This lid closes a control box and carries its 7 inch touch panel, about 0.5 kg, which is pressed by hand all day and is clamped from behind through a 192 x 138 mm opening under a 200.4 x 146.5 mm bezel. The lid rests on two upright walls, 300 mm long and 10 mm thick, whose outer faces are 200 mm apart; each has M6 threads in the middle of its top edge, at mid-length and 100 mm either side. It must lift off with the panel for service, insulate against the mains wiring below, and be made 50 times a year without a mould or a press brake.

A flat plate does the whole job: 10 mm phenolic laminate, routed to 300 x 200 mm so that it ends flush with the walls. It insulates, and it stays stiff around a large opening under finger pressure.

The opening is central, 192 x 138 mm with 3.5 mm corners, which a router cutter leaves without filing. The bezel laps it by about 4 mm all round and hides the cut edge. A 31 mm border remains at front and rear, and 54 mm at the ends.

Six 6.6 mm holes match the wall threads. They must sit 5 mm from the long edges, over the middle of the walls, and that leaves only 1.7 mm of laminate outside each hole. The screws are therefore tightened only until snug. Undoing them frees lid and panel together.

The part in build123d (millimetres):

```python
"""Lid."""

from build123d import *

DOWN = (Align.CENTER, Align.CENTER, Align.MAX)
CLEARANCE = {2.5: 2.9, 3: 3.4, 4: 4.5, 5: 5.5, 6: 6.6}
SHEET = 10  # thickness of the lid, and of the walls under it
BOX_L = 300
BOX_W = 200
WALL_Y = (BOX_W - SHEET) / 2
LID_SCREWS = (-100, 0, 100)
LID_HOLES = [(x, y) for y in (-WALL_Y, WALL_Y) for x in LID_SCREWS]
HMI_CUT = (192, 138, 3.5)  # panel cut-out of a 7 inch touch panel


def facing(way, points):
    """Hole mouths at the points, on a face that looks that way."""
    return Locations(*[Plane(origin=point, z_dir=way).location for point in points])


def on_top(points, z):
    return facing((0, 0, 1), [(x, y, z) for x, y in points])


def bore(d, depth):
    Cylinder(d / 2, depth, align=DOWN, mode=Mode.SUBTRACT)


with BuildPart() as lid:
    with BuildSketch():
        Rectangle(BOX_L, BOX_W)
        RectangleRounded(*HMI_CUT, mode=Mode.SUBTRACT)
    extrude(amount=SHEET)
    with on_top(LID_HOLES, SHEET):
        bore(CLEARANCE[6], SHEET)

result = lid.part
```
